Inside a desk robot's torso, something turned by fingers must hold each leg in the floor and press a foam washer, so that the leg turns stiffly. The leg's flat top, 15.8 mm across, stands 2.7 mm above the floor and has a hole with a right-hand round thread, 11.3 mm across, 3.2 mm pitch and 12.8 mm deep; round it lies the washer, 16 × 20 × 4 mm, which pushes back with 16 N when level with that top. Measured from the leg's axis, the side wall is 16.9 mm away and the battery 14.7 mm, wires pass at least 4 mm above the leg's top, behind one leg the floor has an opening, from 10.2 mm out, for a USB plug whose body must fit under whatever overhangs it, and a year's robots take 200.

Fingers reach in through the torso's open back, so the knob has to grip well and start easily. It is a disc with six lobes, 23 mm across and 2.6 mm thick, which clears the battery by 3.2 mm and stays under the wires.

Between the lobes it is still 18.6 mm across, so it covers most of the washer all the way round. Its flat underside locks on the leg's top. That ends the foam at 2.7 mm, and friction there keeps the knob from unscrewing when the leg is turned.

The thread is 11 mm across and 1 mm deep, with three turns of 3.2 mm. A round thread this coarse prints cleanly where a fine V thread would blur, and three turns bring the knob home. The end is tapered as a lead-in.

It is solid PLA, printed lobes down with the thread upright.

CAD program (CadQuery, mm):

```python
"""Hip knob. z = 0 bears on the leg's top, high enough for a USB plug to pass under the lobes."""

import cadquery as cq

lead = 0.4  # lead-in chamfer
knob_d, knob_t, knob_lobes, knob_root_d, knob_notch_d = 23, 2.6, 6, 18.6, 8
thread_d, thread_depth, thread_pitch, thread_l = 11, 1, 3.2, 9.6  # round thread


def round_thread(top, length):
    """A right-hand round thread that runs down from z = top: an off-centre circle, twisted as it goes."""
    turn = (
        cq.Workplane("XY")
        .moveTo(thread_depth / 2, 0)
        .circle((thread_d - thread_depth) / 2)
        .twistExtrude(-thread_pitch, 360)
    )
    thread = turn.translate((0, 0, top))
    for k in range(1, round(length / thread_pitch)):
        thread = thread.union(turn.translate((0, 0, top - k * thread_pitch)))
    return thread


notches = (
    cq.Workplane("XY")
    .polarArray((knob_root_d + knob_notch_d) / 2, 0, 360, knob_lobes)
    .circle(knob_notch_d / 2)
    .extrude(knob_t)
)
knob = (
    cq.Workplane("XY")
    .circle(knob_d / 2)
    .extrude(knob_t)
    .cut(notches)
    .edges("|Z")
    .fillet(1.5)
    .faces(">Z")
    .edges()
    .chamfer(lead)
    .union(round_thread(0, thread_l))
)

# the thread's lead-in
root, crest = thread_d / 2 - thread_depth - lead, thread_d / 2 + lead
lead_in = (
    cq.Workplane("XZ")
    .polyline([(root, -thread_l), (crest, -thread_l), (crest, crest - root - thread_l)])
    .close()
    .revolve(360, (0, 0), (0, 1))
)

result = knob.cut(lead_in)
```
